Hold a spool of solder beside a robot's outer arm. The arm offers a level pad that faces down, with two M4 threads 15 mm apart along the arm. From the front thread, the spool's spindle lies 43 mm outboard and 28 mm above the pad's face. It points forward along the arm, and its 25 mm foot, with an M5 thread in the centre, starts 21 mm ahead of that thread. Spool, spindle and screws weigh 0.33 kg, and their centre is about 26 mm in front of the foot. When the arm swings at full speed they pull along the spindle with 27 N. The yearly number is 400.

The pad is level and the spindle's foot stands upright, so one bend joins them. I cut the bracket by laser from 2.28 mm DC01 sheet, bend it to an L and plate it with zinc. A milled angle would waste most of its bar.

The foot goes under the pad on two 4.5 mm holes, then runs outboard and forward to the bend, with a slanting edge that carries the width across. The upright is 28 mm wide and ends in a round of the same width about the spindle's 5.5 mm hole, which backs the whole 25 mm foot.

The worst load bends the upright across its thin side: 27 N × 28 mm, with 3.2 N of weight × 26 mm, is 840 N mm. A section of 28 × 2.28 mm has a modulus of 24 mm³, so the stress at the bend is about 35 MPa, far below the sheet's yield. The inner bend radius is 2.3 mm, about the sheet's thickness.

The model, in CadQuery:

```python
"""Spool bracket. x runs forward along the arm, -y outboard and z up; the front M4 thread opens on the pad's face at (187, -35, 222)."""

import math

import cadquery as cq

CLEAR = {3: 3.4, 4: 4.5, 5: 5.5, 6: 6.6, 8: 9}

SPOOL_PAD_Z = 222
BRACKET_SCREWS = [(x, -35) for x in (172, 187)]
SPOOL_AT = (208, -78, 250)
BRACKET_T, BRACKET_BEND, BRACKET_W = 2.28, 2.3, 28
BRACKET_Y, BRACKET_BEND_X = (SPOOL_AT[1] - BRACKET_W / 2, SPOOL_AT[1] + BRACKET_W / 2), SPOOL_AT[0] - BRACKET_T - BRACKET_BEND
BRACKET_FOOT = [(BRACKET_BEND_X, BRACKET_Y[0]), (BRACKET_BEND_X, BRACKET_Y[1]), (194, BRACKET_Y[1] + 4), (194, -29), (166, -29), (166, -48), (186, BRACKET_Y[0])]

x, y, z = SPOOL_AT
knee = SPOOL_PAD_Z + BRACKET_BEND
inner = BRACKET_BEND * math.sqrt(0.5)
outer = (BRACKET_BEND + BRACKET_T) * math.sqrt(0.5)

pad = cq.Workplane("XY", origin=(0, 0, SPOOL_PAD_Z))
spool = cq.Workplane("YZ", origin=SPOOL_AT)

foot = pad.polyline(BRACKET_FOOT).close().extrude(-BRACKET_T)

# bend and upright, drawn from the side
upright = (
    cq.Workplane("XZ", origin=(0, BRACKET_Y[1], 0))
    .moveTo(BRACKET_BEND_X, SPOOL_PAD_Z - BRACKET_T)
    .threePointArc((BRACKET_BEND_X + outer, knee - outer), (x, knee))
    .lineTo(x, z)
    .lineTo(x - BRACKET_T, z)
    .lineTo(x - BRACKET_T, knee)
    .threePointArc((BRACKET_BEND_X + inner, knee - inner), (BRACKET_BEND_X, SPOOL_PAD_Z))
    .close()
    .extrude(BRACKET_W)
)

bracket = (
    foot.union(upright)
    .union(spool.circle(BRACKET_W / 2).extrude(-BRACKET_T))
    .cut(spool.circle(CLEAR[5] / 2).extrude(-BRACKET_T))
    .cut(pad.pushPoints(BRACKET_SCREWS).circle(CLEAR[4] / 2).extrude(-BRACKET_T))
)

result = bracket
```
